Design the removable roof over the saw motor of a harvester head. It keeps branches and chips off the motor and hoses, and comes off for service with a hex key. The datum is the saw's axis, x to the right and y to the back.

- At the front, a wall curves round the axis at an inside radius of 140 mm. On the left it runs on straight, at 65° to x, at full height to about y 235. On the right it runs on at 80°, to about y 117.
- Four posts with M8 threads stand at (-90, -75), (116, -10), (-38, 195) and (70, 427). They end 6 mm below the wall's upper edge.
- The motor's top is 11 mm below the posts' ends.
- The motor's drain hose, 22 mm thick, runs from about (82, 201) to (103, 365) with its top only about 5 mm below the posts' ends.
- A knife's hub, 88 mm across, turns at (165, 365) and rises past the roof.
- Nothing may stand above the wall, since stems and branches slide over it.
- 200 a year.

Branches slide over this roof, so it must be flush, and it must lift out easily. A flat 6 mm S355 plate on the posts ends level with the wall. Laser cutting follows the curved outline at no extra cost, and the plate needs no bends.

The edge keeps 1.5 mm from the wall, so the front is an arc of 138.5 mm radius. That gap lets a painted or slightly dented lid still come out. The roof runs back to y 445, just past the last post. Its right edge steps in to x 108 beside the knife, which leaves 13 mm to the hub.

Four 9 mm holes are countersunk at 90° to 18 mm, so M8 flat-head screws sit flush. The longest distance between neighbouring posts is about 440 mm, along the right edge. Whether the plate stays clear of the motor, and of the drain hose about 5 mm below it, under knocks there is to be tested.

CAD program (CadQuery, mm):

```python
"""Saw lid. Here the saw's axis, the brief's datum, stands at x = -510, y = -320; z = 0 is the lid's underside."""

import math
import cadquery as cq


def polar(radius, angle, centre=(0, 0)):
    return (centre[0] + radius * math.cos(math.radians(angle)), centre[1] + radius * math.sin(math.radians(angle)))


CLEAR = {3: 3.4, 4: 4.5, 5: 5.5, 6: 6.6, 8: 9, 10: 11, 12: 13.5, 16: 17.5, 20: 22}
SKIN = 8
SAW_BOX_R = 140
SAW_BOX_SLANT = 65
SAW_WALL = ((90, 440), 180, [391, (20, SAW_BOX_SLANT), 751, (SAW_BOX_R, 195), 20], SKIN)
SAW_CHEEK_STEPS = [122, (20, -33), 262]
LID_T = 6
LID_GAP = 1.5
LID_EDGE = [(-384, -136, 20), (-402, -60, 40), (-402, 125, 10)]
LID_POSTS = [(-600, -395), (-394, -330), (-548, -125), (-440, 107)]


def stations(strip, offset=0):
    """Place and heading at the start of a strip and after each step, offset into the metal from its right-hand face."""
    point, heading, steps, t = strip
    found = [(point, heading)]
    for step in steps:
        if isinstance(step, tuple):
            radius = step[0] + t if step[1] > 0 else -step[0]
            point = polar(-radius, heading + step[1] + 90, polar(radius, heading + 90, point))
            heading += step[1]
        else:
            point = polar(step, heading, point)
        found.append((point, heading))
    return [(polar(offset, heading + 90, point), heading) for point, heading in found]


SAW_CHEEK = (*stations(SAW_WALL)[-1], SAW_CHEEK_STEPS, SKIN)

wall = [point for point, _ in stations(SAW_WALL, SKIN + LID_GAP)]
corner = polar((LID_EDGE[-1][1] - wall[3][1]) / math.sin(math.radians(SAW_BOX_SLANT)), SAW_BOX_SLANT, wall[3])
lid = (
    cq.Workplane("XY")
    .moveTo(*corner)
    .lineTo(*wall[3])
    .tangentArcPoint(wall[4], relative=False)
    .lineTo(*stations(SAW_CHEEK, SKIN + LID_GAP)[1][0])
)
for x, y, _ in LID_EDGE:
    lid = lid.lineTo(x, y)
lid = lid.close().extrude(LID_T)
for x, y, radius in LID_EDGE:
    lid = lid.edges("|Z").edges(cq.selectors.NearestToPointSelector((x, y, LID_T / 2))).fillet(radius)

result = (
    lid.faces(">Z")
    .workplane(origin=(0, 0, 0))
    .pushPoints(LID_POSTS)
    .cskHole(CLEAR[8], 18, 90)
)
```
